At the entry of a sloping chute, three things must keep their places to it whenever the slope is changed: a floor block, a guide over it, and a sensor above. Together they weigh about 5 N. All three seat on one plane, which leans back 13 degrees from upright, as the chute does. From the block's first screw, with x level and outwards and z up the plane, the screws are: block M6 at (0, 0) and (32, 0); guide M5 at (-15, 33) and (29, 33); sensor M4 at (-72.5, 132) and (-72.5, 182). The support is a post that tilts with the chute and leans 18 degrees from z. Its outward face takes M6 screws at (-87.5, -14) and (-100, 24), 42 mm behind the plane. The block stands only 0.7 mm from the chute, so a 50 N knock at its outer end, about 135 mm from the post, may move it 0.5 mm at most. 2 a year.

Mounting on the post that tilts with the chute keeps all the gaps constant, so what remains is a stiff bracket between two faces at right angles. One folding does it: 6 mm S235, laser-cut, bent and powder coated.

The foot, 70 mm along the fold, has two 6.6 mm holes 40 mm apart for the post. The other leg is cut 18 degrees askew to the fold, so block and guide sit level along x when the post leans by that much. All six holes for block, guide and sensor are in this leg, and one laser cut fixes their spacing. A mast 24 mm wide rises from it to the sensor.

The knock decides the thickness. Taking the leg as 59 mm wide, 50 x 134³ / (3 x 210,000 x 1,062) = 0.18 mm. The foot, bending over the 42 mm to its screws, adds 0.14 mm. At 4 mm thickness that would be 3.4 times as much, and miss the limit.

The part in CadQuery (millimetres):

```python
"""Infeed stand. Its foot lies on the post (a stay), so block (nose), guide and sensor keep their places to the chute at every slope.

The seating plane is y = 0 and the post's outward face is x = 0; z runs up the post, so x and z are turned 18 degrees from the brief's.
The block's first screw, the brief's datum, is at (87.5, 0, -29).
"""

import math
import cadquery as cq

P = 40
HALF = P / 2
CLEAR = {3: 3.4, 4: 4.5, 5: 5.5, 6: 6.6, 8: 9}  # clearance holes
SLOPE = math.radians(18)
BEAM_V = 70
STAYS_U = (156, -225, -357, -495)
CHUTE_T = 1.5
LEDGE_W_TOP = -12
TONGUE_U = 250
CHUTE_W = LEDGE_W_TOP - CHUTE_T  # the underside of the chute's entry
STAND_V, STAND_T, STAND_W, STAND_SCREWS_W = 28, 6, (-30, 40), (-15, 25)
NOSE_D = 30
NOSE_L = 70
NOSE_DROP, NOSE_GAP, NOSE_SCREWS_X = 3, 0.7, (6, 38)  # the step down to the tongue, and the gap before it
GUIDE = (84, 34, 50)
GUIDE_PLAY = 1
GUIDE_SCREWS = 44
BACKLOG_AT, BACKLOG, BACKLOG_SCREWS = (187, 211), (30, 82, 44), 50
BEND_RADII = {6: 8, 8: 10}  # inside, by thickness

TONGUE_TIP = (
    TONGUE_U * math.cos(SLOPE) - CHUTE_W * math.sin(SLOPE),
    TONGUE_U * math.sin(SLOPE) + CHUTE_W * math.cos(SLOPE),
)  # its lower edge
NOSE_Z = TONGUE_TIP[1] + CHUTE_T * math.cos(SLOPE) + NOSE_DROP - NOSE_D / 2
NOSE_AT = TONGUE_TIP[0] + math.sqrt((NOSE_D / 2 + NOSE_GAP) ** 2 - (TONGUE_TIP[1] - NOSE_Z) ** 2), NOSE_Z  # the middle of its round end
NOSE_END = NOSE_AT[0] - NOSE_D / 2 + NOSE_L
GUIDE_AT = NOSE_END - GUIDE[0] / 2, NOSE_Z + NOSE_D / 2 + GUIDE_PLAY + GUIDE[1] / 2
NOSE_SPOTS = [(NOSE_AT[0] + x, NOSE_Z) for x in NOSE_SCREWS_X]
GUIDE_SPOTS = [(GUIDE_AT[0] + s * GUIDE_SCREWS / 2, GUIDE_AT[1]) for s in (-1, 1)]
BACKLOG_SPOTS = [(BACKLOG_AT[0], BACKLOG_AT[1] + s * BACKLOG_SCREWS / 2) for s in (-1, 1)]


def on_stand(x, z, *radius):
    """A level place of the infeed as (x, z) on the stand."""
    return (
        x * math.cos(SLOPE) + z * math.sin(SLOPE) - STAYS_U[0] - HALF,
        z * math.cos(SLOPE) - x * math.sin(SLOPE),
        *radius,
    )


t, r, (low, high) = STAND_T, STAND_T + BEND_RADII[STAND_T], STAND_W
end, sill, eaves = NOSE_END - 4, NOSE_Z - 13, GUIDE_AT[1] + 13
left, right, top = BACKLOG_AT[0] - 10, BACKLOG_AT[0] + 14, BACKLOG_AT[1] + BACKLOG[1] / 2 - 4
mast = [on_stand(*corner) for corner in ((end, sill, 4), (end, eaves, 4), (right + 10, eaves, 8), (right, top, 4), (left, top, 4), (left, eaves + 14, 8))]

# the leg on y = 0; a third number rounds a corner
corners = [(r, low), (r + 20, low, 8), *mast, (r + 6, high, 4), (r, high)]
plate = cq.Workplane("XZ").polyline([c[:2] for c in corners]).close().extrude(-t)
for x, z, radius in (c for c in corners if len(c) == 3):
    plate = plate.edges("|Y").edges(cq.selectors.NearestToPointSelector((x, t / 2, z))).fillet(radius)

# the bend and the leg on x = 0
reach = BEAM_V - STAND_V + 14
outer, inner = r - r * math.sqrt(0.5), r - (r - t) * math.sqrt(0.5)
foot = (
    cq.Workplane("XY", origin=(0, 0, low))
    .moveTo(r, 0)
    .threePointArc((outer, outer), (0, r))
    .lineTo(0, reach)
    .lineTo(t, reach)
    .lineTo(t, r)
    .threePointArc((inner, inner), (r, t))
    .close()
    .extrude(high - low)
    .edges("|X and >Y")
    .fillet(3)
)

stand = plate.union(foot)
for spots, d in ((NOSE_SPOTS, 6), (GUIDE_SPOTS, 5), (BACKLOG_SPOTS, 4)):
    stand = stand.cut(
        cq.Workplane("XZ").pushPoints([on_stand(*spot) for spot in spots]).circle(CLEAR[d] / 2).extrude(-t)
    )
stand = stand.cut(
    cq.Workplane("YZ").pushPoints([(BEAM_V - STAND_V, w) for w in STAND_SCREWS_W]).circle(CLEAR[6] / 2).extrude(t)
)

result = stand
```
